Design the left bracket that carries a cassette's guide rail and sill roller on a tipping nest. Datum: middle plane, hinge axis and cross plate's top, nest upright; front is towards the door.

- Cross plate: ends 10 mm behind the axis; M4 threads 98.5 mm left, 20 and 33 mm behind.
- Rail: side face 87.5 mm left, with M3 threads 14 mm behind, 30 and 110 mm up. A step, 74 to 87.5 mm left, faces forward 4 mm behind.
- Roller: 4 mm bore, centred 13.5 mm in front, 7.5 mm up; its 9 mm spacer ends 77.5 mm left.
- Tray: 2.5 mm thick, lying on the plate; 86.5 mm to its left edge, widening from 43.5 mm behind. It may lift 0.5 mm there.
- Flag: 94 mm left, 12 in front.

Open, cassette and hand tip the bracket forward with 13 N m. Vacuum, alcohol wiping, no zinc. 150 a year.

Rail, roller and tray stop must agree in position, so one piece of 6061-T6 carries all three. Milling gives these faces without tooling, and aluminium keeps the moving nest light.

The wall is 3.5 mm thick and fills 87.5 to 91 mm, 3 mm short of the flag. It stands on edge to the tipping load, so the foot is the part to check. The 13 N m puts about 680 N on its two screws, 7.5 mm outside the wall: 680 × 7.5 / 98 mm³ = 52 MPa on average in a foot 4.5 mm thick and 29 mm long. Yield is 240 MPa.

A tab 7 mm thick stands in front of the rail's step. When the nest is open, the rail presses on the tab and doesn't hang on its two M3 screws.

A nose reaches over the tray's wider part, 3 mm above the plate, which leaves the 0.5 mm of lift. The roller's boss is tapped right through, so its thread vents.

CAD program (build123d, mm):

```python
"""Left bracket, from the brief's datum. +Y is towards the door: FRONT in a name means the brief's rear, and BACK its front."""

from build123d import *

X, Y, Z = Vector(1, 0, 0), Vector(0, 1, 0), Vector(0, 0, 1)
LEFT, RIGHT = SIDES = (-1, 1)
FROM_FOOT = (Align.CENTER, Align.CENTER, Align.MIN)
CLEAR = {3: 3.4, 4: 4.5, 5: 5.5, 6: 6.6}
BEARINGS = {624: (4, 13, 5), 686: (6, 13, 5), 608: (8, 22, 7), 6901: (12, 24, 6)}
CHEEK_BACK = -10
RAIL_OUT = 87.5
RAIL_STEP = (74, -4)
RAIL_Z = 18
RAIL_WALL = [(67.5, 7), (75.5, -16), (86.5, -33)]  # ledge and flare for a SEMI E1 cassette
RAIL_SCREWS = [(-14, 12), (-14, 92)]
BRACKET_T, FOOT_OUT, FOOT_T, FOOT_FRONT = 3.5, 104, 4.5, -39
NOSE_Y, NOSE_Z = -47, 3  # keeps the tray out of the cassette's way, and ends short of the cassette's side
FOOT_SCREWS = [(98.5, -20), (98.5, -33)]
SILL_AT = (RAIL_WALL[0][1] + BEARINGS[624][1] / 2, 7.5)  # the rollers continue the ledges under the cassette's feet
SILL_D = 9
SILL_X = 77.5
BRACKET_BACK, TAB_Z, TAB_HOLES = 3, (76, 104), [(80.5, 83.5), (80.5, 97)]
BRACKET_OUTLINE = [(FOOT_FRONT, 0), (18.5, 0, 4), (18.5, 12.5, 4), (BRACKET_BACK, 12.5, 3.5), (BRACKET_BACK, 123), (-20, 123, 3),
                   (-24, 40, 20), (NOSE_Y, 12, 3), (NOSE_Y, NOSE_Z), (NOSE_Y + 2, NOSE_Z), (FOOT_FRONT, 5, 3.5)]


def outline(corners, mode=Mode.ADD):
    """Adds a polygon to the sketch, rounded at the corners that have a radius."""
    with BuildSketch() as shape:
        area = sum(a[0] * b[1] - a[1] * b[0] for a, b in zip(corners, corners[1:] + corners[:1]))
        Polygon(*[c[:2] for c in corners[::1 if area > 0 else -1]], align=None)
        for u, v, radius in (c for c in corners if len(c) == 3):
            fillet(shape.vertices().sort_by_distance((u, v))[0], radius)
    add(shape.sketch, mode=mode)


def box(u0, v0, u1, v1):
    return [(u0, v0), (u1, v0), (u1, v1), (u0, v1)]


def holes(mouths, way, d, depth, sink=0):
    """Holes that run from their mouths along way, countersunk to the diameter sink."""
    with Locations(*[Plane(mouth, z_dir=way) for mouth in mouths]):
        Cylinder(d / 2, depth, align=FROM_FOOT, mode=Mode.SUBTRACT)
        if sink:
            Cone(sink / 2, d / 2, (sink - d) / 2, align=FROM_FOOT, mode=Mode.SUBTRACT)


def handed(part, side):
    return part if side == RIGHT else mirror(part, Plane.YZ)


side = LEFT

with BuildPart() as bracket:
    with BuildSketch(Plane.YZ.offset(RAIL_OUT)):
        outline(BRACKET_OUTLINE)
    extrude(amount=BRACKET_T)
    with BuildSketch():
        outline(box(RAIL_OUT, FOOT_FRONT, FOOT_OUT, CHEEK_BACK))
    extrude(amount=FOOT_T)
    with BuildSketch(Plane.XY.offset(TAB_Z[0])):  # the tab backs the rail
        outline(box(RAIL_STEP[0] + 0.5, RAIL_STEP[1], RAIL_OUT, BRACKET_BACK))
    extrude(amount=TAB_Z[1] - TAB_Z[0])
    with BuildSketch(Plane.YZ.offset(SILL_X)), Locations(SILL_AT):
        Circle(SILL_D / 2)
    extrude(amount=RAIL_OUT - SILL_X)
    holes([(SILL_X, *SILL_AT)], X, 4, RAIL_OUT + BRACKET_T - SILL_X)
    holes([(RAIL_OUT, y, RAIL_Z + z) for y, z in RAIL_SCREWS], X, CLEAR[3], BRACKET_T)
    holes([(x, BRACKET_BACK, z) for x, z in TAB_HOLES], -Y, 4, BRACKET_BACK - RAIL_STEP[1])
    holes(FOOT_SCREWS, Z, CLEAR[4], FOOT_T)

result = handed(bracket.part, side)
```
